This cover keeps rain and twigs off a small petrol engine and lies on a frame of 16 mm tube: two hoops 232 mm apart, with uprights 409 mm apart front to rear, top tubes 375 mm above the engine bed and corners bent to 40 mm centre-line radius, and a front cross tube 201 mm above the bed that joins the left hoop in the same bend. The 60 mm fuel cap, 154 mm behind the front tubes and 102 mm from the left hoop, ends 351 mm above the bed and must be opened in place; the tank's top is at 323 mm, and the hot silencer ends 22 mm ahead of the rear tubes. It also carries a 22 mm emergency stop that is 42 mm deep behind its panel; 200 are needed a year.

One strip of sheet can wrap front, top and rear, so there is no seam for rain to enter. It is 2 mm S235, laser-cut flat with all its holes, then rolled at two corners to a 48 mm inside radius, which is the outside of the hoops. It lies on the tubes all round, is welded to them and coated.

- The front ends at the cross tube, and its lower left corner is rounded 40 mm to follow the bend there. The rear reaches down to 30 mm above the bed.
- A 90 mm opening over the fuel cap leaves 15 mm round it for fingers; the price is that some rain falls on the tank there.
- The 22.3 mm hole for the stop is 99 mm behind the front tubes. The device ends about 20 mm above the tank's top.
- Thirty-two 14 mm holes in the rear wall let out the heat of engine and silencer.

The part in build123d (millimetres):

```python
"""Hood, drawn where it stands on the machine: x to the right, y to the rear, z up. The engine bed's top is at z = 435, the front tubes' centre line at y = -489 and the left hoop's at x = -462."""

from build123d import *

THIN = 2
PANEL_HOLE = 22.3  # IEC 60947 control devices
BED_Z = 435
ENGINE_X = -265
ENGINE_Y = -330
HOOD_TUBE = (16, 2)
HOOD_LEFT = -462
HOOD_RIGHT = -230
HOOD_FRONT = -489
HOOD_REAR = -80
HOOD_TOP = 810
HOOD_LOW = 636
HOOD_R = 40
HOOD_STOP_AT = (-272, -390)


def outline(*corners, ease=fillet):
    """A flat shape through corners (x, y), or (x, y, radius)."""
    with BuildSketch() as shape:
        with BuildLine():
            Polyline(*[corner[:2] for corner in corners], close=True)
        make_face()
        for x, y, *size in corners:
            if size:
                ease(shape.vertices().sort_by_distance((x, y, 0))[0], size[0])
    return shape.sketch


def strip(t, *points):
    """The section of a bent sheet that lies to the left of a line through points (x, y), or (x, y, inside radius)."""
    lefts = [Vector(a[1] - b[1], b[0] - a[0]).normalized() for a, b in zip(points, points[1:])]
    near, far = [], []
    for (x, y, *size), p, q in zip(points, lefts[:1] + lefts, lefts + lefts[-1:]):
        step, turn, r = (p + q) * (t / (1 + p.dot(q))), p.cross(q).Z, size[0] if size else t
        near.append((x, y, r + t * (turn > 0)) if abs(turn) > 1e-6 else (x, y))
        far.append((x + step.X, y + step.Y, r + t * (turn < 0)) if abs(turn) > 1e-6 else (x + step.X, y + step.Y))
    return outline(*near, *far[::-1])


def staggered(columns, rows, dx, dy, about=(0, 0)):
    """Rows of places about a point; every second row has one fewer."""
    return [(about[0] + dx * (i - (columns - 1 - j % 2) / 2), about[1] + dy * (j - (rows - 1) / 2)) for j in range(rows) for i in range(columns - j % 2)]


HOOD_TUBE_R = HOOD_TUBE[0] / 2
FUEL_CAP_AT = (-95, -5)  # on the engine

r = HOOD_R + HOOD_TUBE_R
front, rear, top = HOOD_FRONT - HOOD_TUBE_R, HOOD_REAR + HOOD_TUBE_R, HOOD_TOP + HOOD_TUBE_R
with BuildPart() as hood:
    extrude(Plane.YZ.offset(HOOD_LEFT) * strip(THIN, (front, HOOD_LOW), (front, top, r), (rear, top, r), (rear, BED_Z + 30)), amount=HOOD_RIGHT - HOOD_LEFT)
    fillet(hood.edges().filter_by(Axis.Y).sort_by_distance((HOOD_LEFT, front, HOOD_LOW))[0], HOOD_R)
    with BuildSketch(Plane.XY.offset(top)):
        with Locations(HOOD_STOP_AT):
            Circle(PANEL_HOLE / 2)
        with Locations((ENGINE_X + FUEL_CAP_AT[0], ENGINE_Y + FUEL_CAP_AT[1])):
            Circle(45)  # reaches the fuel cap
    extrude(amount=5, mode=Mode.SUBTRACT)
    with BuildSketch(Plane.XZ.offset(-rear)):
        with Locations(*staggered(5, 7, 40, 22, ((HOOD_LEFT + HOOD_RIGHT) / 2, 650))):
            Circle(7)
    extrude(amount=5, both=True, mode=Mode.SUBTRACT)

result = hood.part
```
